A plastic engine hood turns on two steel hinge leaves, and this part ties each leaf to a steel tab, 40 mm long and 36 mm high, that is screwed to the inside of the hood's flank. Measured from the M6 screw's axis, the leaf's flat outer face runs from 12 mm behind to 17 mm ahead; the tab's inner face lies 43 mm outboard of it, closes in by 4.2 degrees towards the front and leans in 1.5 degrees towards the top, and the screw's tip projects about 1 mm through the tab. Allow for the hood stay's whole 150 N, up or down, on one side; 80 are needed a year.

The gap is short and the load light, so a flat strip on the level is enough, laser-cut from 5 mm S235 and welded at both ends.

It runs from 8 mm behind the screw to 16 mm ahead, 24 mm wide, so it stays on the flat of the leaf and on the tab. Its outer end is cut to the flank's angle in plan: 43.4 mm long at the rear edge and 41.6 at the front. The 1.5 degree lean is only 0.1 mm over the thickness, and the weld fills that. Turned over, the same cut serves the other side.

The strip lies 9 mm above the screw's axis, so the tip passes beneath it. The full 150 N on a 43 mm lever gives 6.5 N m / 100 mm³ = 65 MPa.

CAD program (build123d, mm):

```python
"""Hood rib, drawn for the left side: X forward, Y outboard from the machine's middle, Z up from the strip's mid-thickness.
The M6 screw's axis is at x = 1400, z = -11.5; the leaf's outer face is at y = 246.5."""

import math
from build123d import *

SKIN = 3.5  # wall of the formed covers
SEAM_X = 748
SILL_Z = 450
SEAM_HALF, NOSE_HALF, TAIL_HALF = 348, 298, 328  # half widths at the sill
SIDE_LEAN = 1.5
NOSE_X = 1434
TAIL_X = 170
HINGE_Y = 247
LEAF_T = 5
RIB_X, RIB_Z = (1392, 1416), 506
TAB = (40, 36, 6)


def tan(degrees):
    return math.tan(math.radians(degrees))


def outline(points, holes=()):
    """A face through corners (u, v) or (u, v, radius), less holes (u, v, diameter)."""
    with BuildSketch() as sketch:
        corners = [p[:2] for p in points]
        turning = sum(a[0] * b[1] - b[0] * a[1] for a, b in zip(corners, corners[1:] + corners[:1]))
        Polygon(*(corners if turning > 0 else corners[::-1]), align=None)
        for u, v, *radius in points:
            if radius:
                fillet(sketch.vertices().sort_by_distance((u, v, 0))[0], radius[0])
        for u, v, d in holes:
            with Locations((u, v)):
                Circle(d / 2, mode=Mode.SUBTRACT)
    return sketch.sketch


def plate(face, t, plane=Plane.XZ, both=True):
    """A flat piece, t thick, about the plane or standing on it."""
    with BuildPart() as part:
        extrude(plane * face, t / 2 if both else t, dir=plane.z_dir, both=both)
    return part.part


def half_width(x, front):
    end_x, end_half = (NOSE_X, NOSE_HALF) if front else (TAIL_X, TAIL_HALF)
    return SEAM_HALF + (end_half - SEAM_HALF) * (x - SEAM_X) / (end_x - SEAM_X)


def on_flank(x, z, side, front, inset=0):
    """The point of a cover's flat side, and the way out."""
    y = half_width(x, front) - inset - (z - SILL_Z) * tan(SIDE_LEAN)
    return Vector(x, side * y, z), Vector(half_width(0, front) - half_width(1, front), side, tan(SIDE_LEAN)).normalized()


LEAF_OUT = HINGE_Y - 0.5

reach = [on_flank(x, RIB_Z + LEAF_T, 1, True, SKIN + TAB[2] + 0.1)[0].Y for x in RIB_X]

result = plate(outline([(RIB_X[0], LEAF_OUT), (RIB_X[1], LEAF_OUT), (RIB_X[1], reach[1]), (RIB_X[0], reach[0])]), LEAF_T, Plane.XY)
```
